To push off a pipette's tip, a rod in the handle must move a collar round the shaft. Design the link between them. X is the distance from the shaft's axis, heights are from the handle's lower face.

The rod is 3 mm thick, at x 18.8, and a clip on it pushes down on the link's top at 22.84. The link must embrace the rod; a 4.8 mm wide spring leaf will be welded across the side facing the shaft, at 15.8 to 22.3. The collar, 6.2 inside and 7.6 outside, is welded on at −86.

Between them stand a nut, 24 mm across at 0 and 17.6 at −15, and the shaft: 16 at −10.5, 15.6 at −30, 9.2 at −32, 8 at −60, 6.3 at −61.5, 5.8 at −86. The handle's opening ends at x 22.3. Below −48 everything must enter a 13 mm tube.

Stroke 9 mm down; push 30 N at worst; steam at 121 °C. 20,000 a year.

A thin flat strip would bend, because the rod pushes 18.8 mm off the collar's axis. I press 0.7 mm 304 stainless into a channel, which is much stiffer at the same thickness and stands the steam.

At the bottom the channel has the collar's own 3.1 mm inner radius, so the two butt together for welding. It then lies close along the shaft, its back at most 6.4 mm from the axis below −48, even at the end of the stroke. It steps out just below each place where the shaft widens. If the lower step ended at −58 instead of −61, the channel's edges would at rest cut 0.11 mm into the shaft at −60; with the inside of the back at x 6.8 instead of 7.2 at −36, they would cut 0.03 mm into it at −30. So placed, the channel clears the shaft by at least 0.17 mm. Between −36 and −5 it cranks out at about 22° to pass the nut. There it deepens to 3 mm. The shaft steadies the collar sideways with about 30 × 18.8 / 105 = 5 N.

At the top the channel narrows to a 1.55 mm radius round the rod. Two ears, 7 mm long, carry its sides forward, and the leaf closes them to a socket. The channel is open to one side throughout, so the press tool can withdraw.

CAD program (CadQuery, mm):

```python
"""Ejector arm."""

from math import sqrt
import cadquery as cq

DECK_Z = 23.5
EJECTOR_X = 18.8
CLIP_T = 0.6
ARM_T = 0.7
SLEEVE_R = 1.55
SLEEVE_L = 7
CLIP_Z = DECK_Z - CLIP_T
ARM_TOP = CLIP_Z - 0.06
# The channel: height, x of its floor, inner radius, depth; the sections at -61 and -36 keep its edges off the shaft
ARM = [(-86, 3.1, 3.1, 1.7), (-64, 3.8, 3.1, 1.9), (-61, 4.8, 3.1, 1.7), (-40.5, 5.4, 3.1, 1.6), (-38.5, 5.8, 3.1, 1.7),
       (-36, 7.2, 3.1, 1.8), (-5, 19.5, 3.1, 3), (-3, 20.15, 3.1, 3), (-1, 20.35, 3, 2.9), (14, 20.35, 1.55, 1.5), (ARM_TOP, 20.35, 1.55, 1.5)]


def channel(z, floor, r, depth):
    """A section of the ejector arm."""
    x = floor - depth
    inner, outer = (sqrt(radius**2 - (r - depth)**2) for radius in (r, r + ARM_T))
    return (
        cq.Workplane("XY", origin=(0, 0, z))
        .moveTo(x, -inner)
        .threePointArc((floor, 0), (x, inner))
        .lineTo(x, outer)
        .threePointArc((floor + ARM_T, 0), (x, -outer))
        .close()
        .val()
    )


arm = cq.Workplane(obj=cq.Solid.makeLoft([channel(*row) for row in ARM], True))

# ears, which the spring leaf closes to a socket
ears = (
    cq.Workplane("XY", origin=(EJECTOR_X - SLEEVE_R, 0, ARM_TOP - SLEEVE_L))
    .rarray(1, 2 * SLEEVE_R + ARM_T, 1, 2)
    .box(2 * SLEEVE_R - ARM[-1][3], ARM_T, SLEEVE_L, centered=(False, True, False))
)

result = arm.union(ears)
```
